Lower half of a toy quadcopter's body. Datum: floor at its centre, nose +y, mm.

- Upper shell: seam z 19; fuselage 62 x 118; arms at 45° to pods of radius 17, at radius 110. Its bosses end at z 21 (radius 51), 24.5 (0, 47) and 22.5 (±20, -46).
- Drives: seats z 13, at 12 either side and 19.5 inboard of each rotor axis. Each motor sheds 0.8 W.
- Guards: tongue 6.4 x 2.4, toes at ±52.5°, under the seam; screw 13.2 beyond the axis.
- Board holes: 35 square, seats z 14. Switch: holes 15 apart, y 31, z 12.6; knob 3 square, travel 3.
- Lenses: 13 x 6.8, radius 63, flange z 15.
- Leads: along each arm a 0.7 mm pair for the motor and a 0.6 mm pair for the light, 6 to either side of its middle.
- Battery drawer: 28 wide, y -59 to 17.5; latch face y -54.05.
- Skid feet: 17 x 4.4 at (±20, ±39.5), top z 14.6; pegs 3 mm, y ±33.3; screws (±19.6, ±39). Each brings 410 N mm.

Glossy red; 200,000 a year.

Nearly everything in the aircraft fastens here, so the seats, screw columns and sockets should come out of one tool. I mould the shell in ABS, which takes gloss paint, with 0.8 mm walls to save mass.

The skid feet set the stiffest part. Each sits in a socket with walls and roof of 1 to 1.1 mm. A 0.9 mm bulkhead joins the front pair, and a rib runs from every socket to its arm's screw column. At the tail the drawer's way cuts the bulkhead to two buttresses, so those sockets are the weaker ones.

The columns are bored from below for the screw heads. Seven rise above the seam to meet the upper bosses; the four in the pods stop at z 16.6, under the guards' tongues. Small ribs inside the rim locate the upper shell. The guards' tongues and toes slide into notches cut down from the seam.

Ribs of 0.9 mm and more against the 0.8 mm skin leave sink marks that show through the gloss; about 0.5 mm is right there. So the ribs inside the rim, and the forks that hold the leads and meet the arms' sides, are 0.4 mm at the top, and their draft brings them to just under 0.6 mm at the foot, which clears the sides. The bosses and the ribs that carry the skids need their thickness, and their marks stay on the underside and, at the pods' screw columns, behind the guards' collars. The jamb that the drawer's latch catches on stays thick too, and can mark the corner of the tail beside it.

For the motors' heat, each pod has six slots, 6 x 1.8 mm, low in its sides, and a spoked window underneath. The drawer runs between low guides that end in its stop.

CAD program (build123d, mm):

```python
"""Lower shell."""

import functools
import math
from build123d import *

ARM = 110  # centre to rotor axis
ARM_ANGLES = (135, 45, -45, -135)  # front left, front right, rear right, rear left
SEAM = 19  # height of the joint between the shells
WALL = 0.8
RIB = 0.9
DRAFT, SEAT_DRAFT, RIM_DRAFT = 1, 0.6, 3
ARM_ROWS = [(22, 15.4, 10.6, 8), (27, 15, 10.2, 7.8), (36, 14.1, 9.3, 7.3), (50, 12.4, 8, 6.6), (64, 10.6, 7.5, 6.4), (76, 10.2, 8.3, 6.8), (86, 11.2, 11.8, 9.9), (94, 13.6, 15, 13.9), (101, 15.8, 16.4, 15.7), (106, 16.7, 16.6, 16), (ARM, 17, 16.6, 16)]
POD_R = ARM_ROWS[-1][1]
HULL_HALF, NOSE, TAIL = 31, 59, -59
HULL_PLAN = [(0, -57.5), (14, -57), (23, -53), (27.5, -44), (30, -25), (HULL_HALF, 0), (30.5, 28), (28, 45), (22.5, 54), (13, 58), (0, NOSE)]
HULL_HIGH, HULL_DEEP = 17, 13.5
HULL_FULL, ARM_FULL = 0.7, {1: 0.62, -1: 0.68}  # the arms' by side of the seam; 0.55 is an ellipse, 1 nearly square
ROOT_BLEND = 5
SPINE = 16.5  # half width of the raised back and of the belly at the tail
BACK_ROWS = [(-62, SPINE, 9.5, 6, 1.1), (-54, SPINE, 13, 6, 1.2), (-42, 17, 16.6, 6, 1.3), (-22, 17.5, 19, 5.4, 1.3), (0, 17.5, 19.6, 5.2, 1.1), (20, 16.5, 18.8, 4.8, 0.5), (36, 15, 16.2, 4.2, 0), (52, 12, 8, 3.5, 0)]
CROWN_POLES = [(0.85, 0.25, 3), (0.45, 0.05, -3.5), (0.2, 0, 0), (0, 0, 0)]  # in half widths across, crown heights down and flute depths up
TAIL_LEAN, EDGE_ROUND = 10, 2
BELLY_FRONT, BELLY_RAKE = 20, 15
PILOT, CLEAR, BOSS_D = 1.1, 1.8, 3.2  # for 1.4 screws
BIG_PILOT = 1.35
BIG_BOSS_D = 3.6
COLUMN_D, COLUMN_BORE, COLUMN_FLOOR = 4.8, 3.1, 1.2
SIDE_RIB = 0.4  # at the top, where ribs and forks meet the glossy sides; their draft brings them to just under 0.6 at the foot
SHELL_SCREW = 5
SWITCH_SCREW = 5
SKID_SCREW = 6
ARM_SCREW, POD_SCREW = 51, 13.2  # along the arm, beyond the rotor axis
ARM_COLUMN = 21  # the columns rise above the seam, which keeps the upper bosses short
HULL_SCREWS = [(0, 47, 24.5), (-20, -46, 22.5), (20, -46, 22.5)]  # nose and tail: x, y, top of the column
DECK_Z = 13
DECK = 1.2
CARRIER_SCREWS = [(0, 12), (0, -12), (-19.5, 0)]  # from the rotor axis
TONGUE_WIDE, TONGUE_THICK = 6.4, 2.4
TOE_NOTCH = (52.5, 5.8)
LEG_ROWS = [(0, 31, 48, 4.4), (2.5, 31.5, 48, 4.4), (5, 32.5, 48, 4.4), (8, 34.4, 48, 4.4), (11, 36.5, 48, 4.3), (19, 40, 47.8, 4.2), (28, 41, 47.5, 3.9), (38, 40.5, 47, 3.4), (48, 39.5, 46.3, 2.7), (58, 38.2, 45.4, 2.2), (66, 37, 44.6, 2.1), (73, 36.5, 44, 2.1)]
PEG_AT = 33.3
PEG_D = 3
FOOT_SCREW = 39
FOOT_THICK = 2
FOOT_HOLE_Z = -0.4
SKID_X, SKID_SEAT, SEAT_WALL, SEAT_ROOF, FOOT_PLAY = 20, 14.6, 1.1, 1.1, 0.05
STAY_Y, STAY_TOP = 37.2, 17.6  # the rib from each socket to its arm's screw column
FOOT_AT, FOOT_LONG, FOOT_WIDE = (LEG_ROWS[0][1] + LEG_ROWS[0][2]) / 2, LEG_ROWS[0][2] - LEG_ROWS[0][1], LEG_ROWS[0][3]
LENS_AT = 63
LENS_LONG = 13
LENS_WIDE = 6.8
LENS_SEAT = 15
GILLS, GILL_PITCH, GILL_AT = 3, 2.8, (82.5, 4.2)
VENTS, VENT_PITCH, VENT_AT, VENT_LONG, VENT_WIDE = 11, 5, (7.5, -12.5), 9, 2.6
POD_WINDOW, POD_BAR = (2.5, 9.8), 1.8
LOUVRES, LOUVRE_PITCH, LOUVRE_STEP, LOUVRE_LONG, LOUVRE_WIDE, LOUVRE_AT = 3, 4, 1.2, 6, 1.8, (95, 7.4)  # closed slots in both bilges of a pod, under the motor
WIRE_Y, FORK_AT, FORK_SLOT, FORK_Z = 6, 77, 1.1, 15  # wedge-shaped slots that grip the leads, at the screw column and here
NIB_ROWS, NIB_HIGH = (4, 6), 1.4  # the rows of the arm at which ribs locate the upper shell
CELL_WIDE = 25
CELL_LONG = 43
CELL_Y = -5.5
CELL_PLAY = 0.3
CELL_FRONT = CELL_Y + CELL_LONG / 2
DOOR_PLAY = 0.2
TRAY_WALL = 1.2
DOOR_HALF, TRAY_FRONT = CELL_WIDE / 2 + CELL_PLAY + TRAY_WALL, CELL_FRONT + CELL_PLAY + TRAY_WALL
GUIDE_Z = 2.4
JAMB_Y, JAMB_TOP = -54.3, 12
BOARD_THICK = 0.8
BOARD_Z = 15
BOARD_HOLES = 35
SWITCH_Y, SWITCH_Z = 31, 12.6  # high enough to leave a full wall under the pilots of its screws
SWITCH_HOLES = 15
SWITCH_TRAVEL = 3
SWITCH_KNOB = 3
SWITCH_PLATE = 0.5


def tan(degrees):
    return math.tan(math.radians(degrees))


def polar(radius, degrees):
    return radius * math.cos(math.radians(degrees)), radius * math.sin(math.radians(degrees))


def bow(half, high, full):
    """Poles of the curve from the rim of a section to its crown."""
    return [(half, 0), (half - full * abs(high) * tan(RIM_DRAFT), full * high), (full * half, high), (0, high)]


def arch(plane, half, high, full):
    """A section that stands on the seam."""
    with BuildSketch(plane) as section:
        with BuildLine():
            Bezier(*bow(half, high, full))
            mirror(about=Plane.YZ)
            Line((-half, 0), (half, 0))
        make_face()
    return section.sketch.face()


def fluted(plane, half, high, side, flute):
    """A section of the back: straight sides of that height, and a crown with a flute on each side of its ridge."""
    top, crown = half - side * tan(RIM_DRAFT), high - side
    poles = [(top, side), (top - crown / 2 * tan(RIM_DRAFT), side + crown / 2), *[(share * top, high - sag * crown + lift * flute) for share, sag, lift in CROWN_POLES]]
    with BuildSketch(plane) as section:
        with BuildLine():
            Bezier(*poles)
            Line((half, 0), poles[0])
            mirror(about=Plane.YZ)
            Line((-half, 0), (half, 0))
        make_face()
    return section.sketch.face()


def inset(rows, wall):
    """The rows of the room that lies one wall inside a body."""
    near = [(rows[max(k - 1, 0)], rows[min(k + 1, len(rows) - 1)]) for k in range(len(rows))]
    return [(row[0], *(row[i] - wall * math.hypot(1, (b[i] - a[i]) / (b[0] - a[0])) for i in range(1, len(row)))) for row, (a, b) in zip(rows, near)]


def arm_body(side, wall):
    """Half an arm along +x with its round pod: side 1 above the seam, -1 below."""
    rows = [(x, half, high if side > 0 else -deep) for x, half, high, deep in inset(ARM_ROWS, wall)]
    with BuildPart() as arm:
        loft([arch(Plane((x, 0, SEAM), (0, 1, 0), (1, 0, 0)), half, high, ARM_FULL[side]) for x, half, high in rows])
        with BuildSketch(Plane((ARM, 0, SEAM), (0, -1, 0), (-1, 0, 0))):
            with BuildLine():
                flank = Bezier(*bow(*rows[-1][1:], ARM_FULL[side]))
                Polyline(flank @ 1, (0, 0), flank @ 0)
            make_face()
        revolve(axis=Axis((ARM, 0, 0), (0, 0, 1)), revolution_arc=180)
    return arm.part


def hull_body(side, wall):
    """Half the fuselage: its plan, drawn in level by level from the seam."""
    flank = Edge.make_bezier(*bow(HULL_HALF - wall, HULL_HIGH - wall if side > 0 else wall - HULL_DEEP, HULL_FULL))
    plan = HULL_PLAN + [(-x, y) for x, y in HULL_PLAN[-2:0:-1]]
    with BuildPart() as hull:
        for level in range(9):
            half, rise, _ = flank.position_at(level / 10)
            across, along = half / HULL_HALF, half / (HULL_HALF - wall) * (NOSE - wall) / NOSE
            with BuildSketch(Plane.XY.offset(SEAM + rise)):
                with BuildLine():
                    Spline(*[(x * across, y * along) for x, y in plan], periodic=True)
                make_face()
        loft()
    return hull.part


def back_body(wall):
    """The raised back, which grows out of the nose and ends square at the tail."""
    with BuildPart() as back:
        loft([fluted(Plane((0, y, SEAM), (1, 0, 0), (0, -1, 0)), half, high, high - crown - wall / 2, row[-1]) for (y, half, high, crown, _), row in zip(inset(BACK_ROWS, wall), BACK_ROWS)])
        split(bisect_by=Plane((0, TAIL + wall, SEAM), (1, 0, 0), (0, 1, -tan(TAIL_LEAN))))
        fillet(back.faces().sort_by(Axis.Y)[0].edges().sort_by(Axis.Z)[1:], EDGE_ROUND - wall)
    return back.part


def belly_body(wall):
    """The battery bay, on whose flat floor the aircraft stands. Its end is raked, so that fingers reach the door's grips."""
    with BuildPart() as belly:
        with BuildSketch(Plane((0, BELLY_FRONT - wall, SEAM), (1, 0, 0), (0, 0, -1))):
            Rectangle(2 * (SPINE - wall), BELLY_FRONT - TAIL + 2, align=(Align.CENTER, Align.MIN))
        extrude(amount=SEAM - wall, taper=DRAFT)
        split(bisect_by=Plane((0, TAIL, SEAM), (1, 0, 0), (0, 1, tan(BELLY_RAKE))).offset(wall))
        sill = belly.edges().group_by(Axis.Z)[0].sort_by(Axis.Y)[0]
        fillet([edge for edge in belly.edges() if edge.center().Z < SEAM - 1 and edge != sill], EDGE_ROUND - wall)
    return belly.part


@functools.cache
def skin(side, wall=0, hull_wall=0):
    """One half of the whole airframe as a solid; with the walls of arms and fuselage, the room inside it."""
    arm = arm_body(side, wall)
    with BuildPart() as body:
        add(hull_body(side, hull_wall))
        with PolarLocations(0, 4, 45):
            add(arm)
        roots = [e for e in body.edges() if math.hypot((e @ 0.5).X, (e @ 0.5).Y) < NOSE and abs((e @ 0.5).X) > SPINE and abs((e @ 0.5).Z - SEAM) > 2 and abs((e @ 0).Z - SEAM) * abs((e @ 1).Z - SEAM) < 0.01]
        fillet(roots, ROOT_BLEND + wall)
        add(back_body(hull_wall) if side > 0 else belly_body(hull_wall))
    return body.part


def peg(d, free, root, draft=DRAFT):
    """A drafted round boss or core pin on the z axis, d across at its free end."""
    wide = d + 2 * abs(root - free) * tan(draft)
    return Solid.make_cone(wide / 2, d / 2, abs(root - free), Plane((0, 0, root), z_dir=(0, 0, free - root)))


def rod(d, z0, z1):
    return Solid.make_cylinder(d / 2, z1 - z0, Plane.XY.offset(z0))


def brick(xs, ys, zs):
    (x0, x1), (y0, y1), (z0, z1) = sorted(xs), sorted(ys), sorted(zs)
    return Solid.make_box(x1 - x0, y1 - y0, z1 - z0, Plane((x0, y0, z0)))


def rib(long, wide, free, root, oval=False, draft=DRAFT):
    """A drafted rib or blade of steel about the z axis, long by wide at its free end."""
    grow = 2 * abs(root - free) * tan(draft)
    with BuildPart() as blade:
        with BuildSketch(Plane((0, 0, root), (1, 0, 0), (0, 0, free - root))):
            (SlotOverall if oval else Rectangle)(long + grow, wide + grow)
        extrude(amount=abs(root - free), taper=draft)
    return blade.part


def on_arms(*spots):
    """Places on all four arms, each given as along and across."""
    return Locations(*[Rot(0, 0, angle) * Pos(*spot) for angle in ARM_ANGLES for spot in spots])


def quarters(x, y):
    return [(-x, y), (x, y), (x, -y), (-x, -y)]


def nib_places():
    """The inside of the rim where a rib stands against it, with y pointing outward."""
    arms = [Rot(0, 0, angle) * Pos(ARM_ROWS[k][0], way * inset(ARM_ROWS, WALL)[k][1]) * Rot(0, 0, 90 - 90 * way + way * math.degrees(math.atan2(ARM_ROWS[k + 1][1] - ARM_ROWS[k - 1][1], ARM_ROWS[k + 1][0] - ARM_ROWS[k - 1][0]))) for angle in ARM_ANGLES for k in NIB_ROWS for way in (1, -1)]
    return Locations(*arms, *[Rot(0, 0, turn) * Pos(0, reach - WALL) for turn, reach in ((90, HULL_HALF), (-90, HULL_HALF), (0, NOSE))])


CARRIER_SPOTS = [(ARM + x, y) for x, y in CARRIER_SCREWS]
SWITCH_SPOTS = [(way * SWITCH_HOLES / 2, SWITCH_Y) for way in (-1, 1)]
BOARD_SPOTS = quarters(BOARD_HOLES / 2, BOARD_HOLES / 2)
BOARD_BOSS_Z = BOARD_Z - 1
TONGUE_Z = SEAM - TONGUE_THICK
JAMB_X = DOOR_HALF + DOOR_PLAY
COLUMN_XY = polar(ARM_SCREW, 45)[0]
COLUMNS = [*[(*polar(ARM_SCREW, angle), ARM_COLUMN) for angle in ARM_ANGLES], *HULL_SCREWS]


@functools.cache
def lower_notches():
    """What is cut down from the seam right through the wall: the ways in for the drawer, and for the guards' tongues and toes."""
    with BuildPart() as notches:
        with on_arms((ARM + POD_R, 0)):
            add(rib(4, TONGUE_WIDE + 0.3, TONGUE_Z, SEAM))
        with on_arms((ARM, 0)), PolarLocations(POD_R, 2, -TOE_NOTCH[0], 2 * TOE_NOTCH[0], endpoint=True):
            add(rib(4, TOE_NOTCH[1], TONGUE_Z, SEAM))
        with Locations((0, (TAIL - 3 + TRAY_FRONT) / 2)):
            add(rib(2 * JAMB_X, TRAY_FRONT - TAIL + 3, WALL, SEAM, draft=SEAT_DRAFT))
    return notches.part


def wire_forks():
    """Ribs across an arm, whose slots hold the leads below the seam and clear of the screws"""
    with BuildPart() as forks:
        with Locations((FORK_AT, WIRE_Y + 1.6), (FORK_AT, -WIRE_Y - 1.6)):
            add(rib(SIDE_RIB, 8, SEAM + 1, 9, draft=SEAT_DRAFT))
        with Locations((ARM_SCREW, 0)):
            add(rib(SIDE_RIB, 30, SEAM + 1, 9, draft=SEAT_DRAFT))
        with Locations(*[(x, way * WIRE_Y) for x in (ARM_SCREW, FORK_AT) for way in (1, -1)]):
            add(rib(3, FORK_SLOT, FORK_Z, SEAM + 1, draft=4), mode=Mode.SUBTRACT)
    return forks.part


@functools.cache
def lower_room():
    """The inside of the lower shell, round its bosses and ribs"""
    with BuildPart() as room:
        add(skin(-1, WALL, WALL))
        with BuildPart(mode=Mode.SUBTRACT):
            with Locations(*[(x, y) for x, y, _ in COLUMNS]):
                add(peg(COLUMN_D, SEAM, 5))
            with on_arms((0, 0)):
                add(wire_forks())
            with on_arms((ARM + POD_SCREW + 3, 0)):
                add(rib(COLUMN_D + 6, COLUMN_D, TONGUE_Z, 2, oval=True))
            with on_arms(*CARRIER_SPOTS):
                add(peg(BOSS_D, DECK_Z, 2))
            with on_arms((LENS_AT, 0)):
                add(rib(LENS_LONG + 2.2, LENS_WIDE + 2.2, LENS_SEAT, 9, oval=True))
            with nib_places():
                add(rib(SIDE_RIB, 5, SEAM + 1, 8, draft=SEAT_DRAFT))
            with Locations(*BOARD_SPOTS):
                add(peg(BOSS_D, BOARD_BOSS_Z, 4))
            with Locations(*SWITCH_SPOTS):
                add(peg(BIG_BOSS_D, SWITCH_Z, 4))
            with Locations(*quarters(SKID_X, FOOT_AT)):  # the skids' sockets
                add(Rot(0, 0, 90) * rib(FOOT_LONG + 2 * SEAT_WALL, FOOT_WIDE + 2 * SEAT_WALL, SKID_SEAT + SEAT_ROOF, 4, oval=True, draft=SEAT_DRAFT))
            with Locations((0, FOOT_SCREW), (0, -FOOT_SCREW)):  # the bulkheads between them, of which the drawer's way leaves two buttresses at the tail
                add(rib(2 * SKID_X, RIB, SKID_SEAT + SEAT_ROOF, 0, draft=SEAT_DRAFT))
            with Locations(*quarters((SKID_X + COLUMN_XY - 1) / 2, STAY_Y)):
                add(rib(COLUMN_XY - 1 - SKID_X, RIB, STAY_TOP, 4, draft=SEAT_DRAFT))
            with Locations(*quarters(SKID_X + FOOT_HOLE_Z, FOOT_SCREW)):
                add(peg(BIG_BOSS_D, SKID_SEAT + SKID_SCREW - FOOT_THICK, SKID_SEAT))
            add(brick((-SPINE, SPINE), (TAIL, BELLY_FRONT), (0, GUIDE_Z)))  # the drawer's way leaves of this its two guides and its stop
            with Locations((JAMB_X + 1, JAMB_Y - 3)):  # the jamb that the latch catches on
                add(rib(5, 6, JAMB_TOP, 0, draft=SEAT_DRAFT))
        with on_arms(*CARRIER_SPOTS):
            add(rod(PILOT, DECK_Z + DECK - SHELL_SCREW - 0.6, DECK_Z + 1))
        with Locations(*BOARD_SPOTS):
            add(rod(PILOT, BOARD_Z + BOARD_THICK - SHELL_SCREW - 0.6, BOARD_Z))
        with Locations(*SWITCH_SPOTS):
            add(rod(BIG_PILOT, SWITCH_Z + SWITCH_PLATE - SWITCH_SCREW - 0.6, SWITCH_Z + 1))
        add(lower_notches())
    return room.part


@functools.cache
def lower_openings():
    """Screw wells, windows and vents that open from below"""
    with BuildPart() as openings:
        for x, y, top in [*COLUMNS, *[(*polar(ARM + POD_SCREW, angle), TONGUE_Z) for angle in ARM_ANGLES]]:
            with Locations((x, y)):
                add(peg(COLUMN_BORE, top - COLUMN_FLOOR, 2))
                add(rod(CLEAR, top - 2, top + 0.5))
        with on_arms((LENS_AT, 0)):
            add(rib(LENS_LONG + 0.2, LENS_WIDE + 0.2, LENS_SEAT + 0.5, 9, oval=True))
        for way in (1, -1):
            with on_arms(*[(GILL_AT[0] + (k - 1) * GILL_PITCH, way * GILL_AT[1]) for k in range(GILLS)]):
                add(Rot(0, 0, way * 70) * rib(4, 1.2, 15.5, 6, oval=True))
        with Locations((0, VENT_AT[1])), GridLocations(2 * VENT_AT[0], VENT_PITCH, 2, VENTS):
            add(rib(VENT_LONG, VENT_WIDE, 2.5, -1, oval=True))
        with Locations((0, SWITCH_Y)):
            add(rib(SWITCH_KNOB + SWITCH_TRAVEL + 1.2, SWITCH_KNOB + 1, 9, 4))
        with Locations(*quarters(SKID_X, FOOT_AT)):
            add(Rot(0, 0, 90) * rib(FOOT_LONG + 0.2, FOOT_WIDE + FOOT_PLAY, SKID_SEAT, 4, oval=True, draft=SEAT_DRAFT))
        with Locations(*quarters(SKID_X, PEG_AT)):
            add(rod(PEG_D + 0.2, SKID_SEAT - 1, SKID_SEAT + SEAT_ROOF + 0.5))
        with Locations(*quarters(SKID_X + FOOT_HOLE_Z, FOOT_SCREW)):
            add(rod(BIG_PILOT, SKID_SEAT - 1, SKID_SEAT + SKID_SCREW - FOOT_THICK + 0.2))
        with on_arms(*[(LOUVRE_AT[0] + (k - 1) * LOUVRE_PITCH, way * (LOUVRE_AT[1] + (k - 1) * LOUVRE_STEP)) for k in range(LOUVRES) for way in (1, -1)]):
            add(Rot(0, 0, 90) * rib(LOUVRE_LONG, LOUVRE_WIDE, 13, 2, oval=True))
        with BuildSketch(Plane.XY.offset(2)):  # spoked windows under the gears
            with on_arms((ARM, 0)):
                Circle(POD_WINDOW[1])
                Circle(POD_WINDOW[0], mode=Mode.SUBTRACT)
                Rectangle(2 * POD_R, POD_BAR, mode=Mode.SUBTRACT)
                Rectangle(POD_BAR, 2 * POD_R, mode=Mode.SUBTRACT)
        extrude(amount=5)
    return openings.part


def lower_nibs():
    """What stands above the seam: the tops of the columns, and the tips of the ribs inside the upper shell's rim"""
    with BuildPart() as nibs:
        for x, y, top in COLUMNS:
            with Locations((x, y)):
                add(peg(COLUMN_D - 2 * (top - SEAM) * tan(SEAT_DRAFT), top, SEAM, SEAT_DRAFT))
        with nib_places(), Locations((0, -1.35)):
            add(Solid.make_wedge(SIDE_RIB, NIB_HIGH, 2.3, 0.02, 0.5, SIDE_RIB - 0.02, 2.25, Plane((-SIDE_RIB / 2, 1.15, SEAM), (1, 0, 0), (0, -1, 0))))
    return nibs.part


with BuildPart() as shell:
    add(skin(-1))
    add(lower_room(), mode=Mode.SUBTRACT)
    add(lower_nibs())
    add(lower_openings(), mode=Mode.SUBTRACT)

result = shell.part
```
